Four slides of a machine find their zero when something opaque enters a slot-type light sensor. Design that piece; one kind should serve all four.

- It mounts on a flat face of the slide, on two M3 threads 7 and 13.5 mm to one side of the slot's mid-plane.
- The sensor faces it. Its slot is 6 mm wide. Measured from the mounting face, the slot opens at 18 mm and its floor is at 24.5 mm on three axes; on the fourth these are 18.5 and 25 mm.
- On the threads' side, one axis has a guide block beside the piece, 17.5 mm from the slot's mid-plane and level with the mounting face. On three axes a belt runs between there and the slot, 6.5 mm from the mounting face. On the fourth, a guide block stands 11 mm above the mounting face all along the piece, 6 mm from the line through the two threads.
- On three axes the piece passes along the slot at up to 600 mm/s. On the fourth it enters the slot end-on at up to 300 mm/s.
- No load except its own inertia. Indoors, with some grease about.
- 1,200 a year.

An L of 1.21 mm steel does this with one laser cut and one bend, then tumbling and zinc plating.

The blade reaches 23 mm from the mounting face. That puts it 5 mm into the slot on three axes and 4.5 mm on the fourth, with 1.5 and 2 mm left to the slot's floor. It is centred on the slot, so each side has (6 - 1.21) / 2 = 2.4 mm. This takes up the play of the screw holes and an angle error in the bend.

The strip is 10 mm wide, which leaves 6 - 5 = 1 mm to the guide block along its edge on the fourth axis. Its two 3.4 mm holes match the threads at 7 and 13.5 mm, and the nearer one ends about 3 mm from the bend, so bending doesn't pull it oval. Two screws keep the blade from turning. The strip ends 17 mm from the mid-plane, 0.5 mm short of the guide block. With button heads the screws stand 1.21 + 1.65 = 2.9 mm off the mounting face, which leaves the belt 3.6 mm. There is no slot for adjustment: the exact zero is an offset in the controller.

CAD program (CadQuery, mm):

```python
"""Home flag."""

import cadquery as cq

COVER_T = 1.21
BEND_R = 1.5
CLEAR = {3: 3.4, 4: 4.5, 5: 5.5, 8: 9}
FLAG_L = 23
FLAG_HOLES = [(-7, 0), (-13.5, 0)]


def make_home_flag():
    x = COVER_T / 2
    flag = (
        cq.Workplane("XZ")
        .polyline([(-17, 0), (x, 0), (x, FLAG_L), (-x, FLAG_L), (-x, COVER_T), (-17, COVER_T)])
        .close()
        .extrude(5, both=True)
        .edges(cq.selectors.NearestToPointSelector((-x, 0, COVER_T)))
        .fillet(BEND_R)
        .edges(cq.selectors.NearestToPointSelector((x, 0, 0)))
        .fillet(BEND_R + COVER_T)
    )
    holes = cq.Workplane("XY").pushPoints(FLAG_HOLES).circle(CLEAR[3] / 2).extrude(COVER_T)
    return flag.cut(holes)


result = make_home_flag()
```
